A robot's two-finger gripper has bare aluminium jaws. Design the lining for the longer of each jaw's two gripping faces.

- The face is 40 mm wide and flat for 55.2 mm from its root. It then bends into a second face with a lining of its own.
- A window 18 mm wide goes right through the jaw along the middle of the face, from 3 mm off the root to beyond the bend.
- With the gripper shut, the face's root is 4.5 mm from the plane where the jaws meet. The linings must not hold the jaws apart there.
- It must grip metal, plastic, cloth and wet cardboard without marking them.
- Each finger presses with up to 250 N at the middle of this face.
- Squads replace it themselves when it is worn.
- 40 a year.

Natural rubber grips well on mixed surfaces and gives way round edges. A flat sheet is enough, because the jaw already provides the shape.

The piece is 55 mm long, the whole flat part of the face. It is 36 mm wide, which leaves 2 mm of metal along each side, so that its edges are not peeled off by a sliding object. The corners are rounded to 2 mm for the same reason.

At 4 mm thick it is as soft as the jaw allows: 0.5 mm remains to the meeting plane at the root. The window takes the backing from about 52 x 18 = 935 of its 1,980 mm². Spread over the other 1,045 mm², 250 N is 0.24 MPa, which is little for rubber. Over the window the rubber has only its own stiffness: an object narrower than 18 mm that lies along the jaw pushes it in, so such objects are to be gripped across the jaw, where metal backs the rubber on both sides.

It is laser-cut from sheet and bonded on. A worn one is scraped off and replaced, and a squad can cut its own from a drawing.

The model, in build123d:

```python
"""Pad."""

from functools import cache
from build123d import *

JAW_HALF = 20
PAD_T = 4
PAD_LONG = 55


def heading(way):
    """The unit vector of a way such as "-Y"."""
    return Vector(*[float(way[0] + "1") * (way[1] == axis) for axis in "XYZ"]) if isinstance(way, str) else Vector(way).normalized()


def level(axis, at):
    """The sketch plane square to an axis; its coordinates are the other two, in their order."""
    return {"X": Plane.YZ.offset(at), "Y": Plane.XZ.offset(-at), "Z": Plane.XY.offset(at)}[axis]


def outline(*corners, r=0):
    """A polygon; a corner's third number is its own radius."""
    with BuildSketch() as sketch:
        Polygon(*[c[:2] for c in corners], align=None)
        for c in corners:
            if radius := c[2] if len(c) > 2 else r:
                fillet(sketch.vertices().sort_by_distance((*c[:2], 0))[0], radius)
    return sketch.sketch


def oblong(a0, a1, b0, b1, r=0):
    return outline((a0, b0), (a1, b0), (a1, b1), (a0, b1), r=r)


def pad(sketch, axis, start, end, mode=Mode.ADD, on=Location()):
    """Extrudes a sketch along an axis, from one coordinate to another."""
    along = (on * Pos(heading("+" + axis))).position - on.position
    extrude(on * (level(axis, min(start, end)) * sketch), abs(end - start), dir=along, mode=mode)


@cache
def make_pad(long):
    with BuildPart() as rubber:
        pad(oblong(0, long, 2 - JAW_HALF, JAW_HALF - 2, 2), "Z", 0, PAD_T)
    return rubber.part


result = make_pad(PAD_LONG)
```
